- Carries three epoxy bushings that take a 600 A bus through the end of an SF6 tank, one phase each.
- Datum: middle bushing's axis, outer face of the tank's end plate.
- The end plate is stainless steel, 6 mm thick, with three 76.4 mm holes in a level row, 220 mm apart.
- Each bushing is resin cast round a 36 mm copper rod, with a 76 mm collar on both sides of this part. The inner collar centres in the tank's hole. The resin must be locked in place and insulate the rod from this part at 15.5 kV.
- The joint to the end plate must be gas-tight for life. The resin is cast before that joint is made, and must not be overheated by it.
- A stiffening channel crosses the end plate from 160 mm above the axis.
- Gas at 0.5 bar gauge reaches the whole inner face.
- 120 a year.

Casting three bushings on one plate lets the mould set their 220 mm pitch, and leaves one seam to weld where three flanges would need three. The plate is laser-cut from 5 mm 304L. It welds to the tank's steel, and being non-magnetic it heats little round 600 A.

- **Holes, 64 mm:** the resin flows through, and its 76 mm collars grip 6 mm of plate all round. Gas pushes each bushing with 0.05 x 4580 mm² ≈ 230 N, which this ring takes easily. Round the rod 14 mm of resin remain.
- **Outline, 590 x 150 mm:** the welded rim stays 37 mm from the nearest collar, with room for a chill bar that keeps the seam's heat off the resin. The upper edge is 75 mm above the axis, well below the channel.
- **Thickness 5 mm:** the seam holds only the rim, so the edges can tilt, and a plain strip between the long edges bends with 0.75 x 0.05 x 150² / 5² ≈ 34 MPa. The holes take 64 of every 220 mm, which raises this to 34 x 220 / 156 ≈ 48 MPa on the steel between them; 304L yields at 170 MPa or more.

The part in CadQuery (millimetres):

```python
"""Tie flange."""

import cadquery as cq

FLANGE_W = 150
FLANGE_T = 5
FLANGE_BORE = 64
BUS_PITCH = 220


def flat_frame(outside, thick, holes, hole, corner=12):
    return (
        cq.Workplane("XY")
        .box(*outside, thick, centered=(True, True, False))
        .edges("|Z")
        .fillet(corner)
        .faces(">Z")
        .workplane(origin=(0, 0, thick))
        .pushPoints(holes)
        .hole(hole)
    )


pitch = BUS_PITCH

result = flat_frame((2 * pitch + FLANGE_W, FLANGE_W), FLANGE_T, [(n * pitch, 0) for n in (-1, 0, 1)], FLANGE_BORE, 50)
```
